800 a year, two in each robot. The washer keeps a gear's wave generator from creeping off its motor shaft.

The generator's steel hub has a 14 mm bore and a 26 mm outside diameter, and slides on a keyed shaft up to its 17 mm shoulder. The shaft ends 0.5 mm inside the hub's end face and has an M5 thread, 12 deep, in its centre. An M5 × 12 screw with an 8.5 mm head holds the washer. Beyond the hub's end there are at least 8.5 mm to the floor of a turning cup.

Thrust along the shaft is about 150 N either way, by estimate, at up to 3000 rpm. All of it runs in the gear's grease, where no chip or flake may get loose.

The washer has to bear on the hub, bridge the shaft's end and shed nothing into the grease. Stainless 303 turns well and needs no plating that could flake. Tumbling takes off the last burrs.

At 18 mm outside it overlaps the 14 mm bore by 2 mm all round. Less the 0.3 mm chamfer and the hub's keyway, that is about 75 mm² of contact, so 150 N presses with about 2 MPa. The 0.5 mm gap to the shaft means that the screw clamps the hub and not the shaft's end.

The screw's own pull bends the washer over the bore. At an M5 screw's usual 6 N·m it would be about 6 kN, and the stress at the hole's edge about 680 MPa, where 303 yields at about 240 MPa. So the screw is tightened to 2 N·m only, with medium threadlocker: that gives about 2 kN, 13 times the thrust, and about 230 MPa.

It is 3 mm thick. That leaves the M5 × 12 screw 8.5 mm in the shaft, and the head ends 8 mm beyond the hub, just short of the cup's floor. The hole is a plain 5.5 mm. Both faces are alike, so it can't go on the wrong way round.

CAD program (CadQuery, mm):

```python
"""Shaft washer."""

import cadquery as cq

CLEAR = {3: 3.4, 4: 4.5, 5: 5.5, 6: 6.6, 8: 9}
WASHER_D, WASHER_T = 18, 3                                      # holds the wave generator on


def sleeve(d, h, bore):
    """A plain sleeve with its outer edges broken."""
    c = 0.3
    return (
        cq.Workplane("XY")
        .circle(d / 2)
        .extrude(h)
        .edges()
        .chamfer(c)
        .faces(">Z")
        .workplane()
        .hole(bore)
    )


result = sleeve(WASHER_D, WASHER_T, CLEAR[5])
```
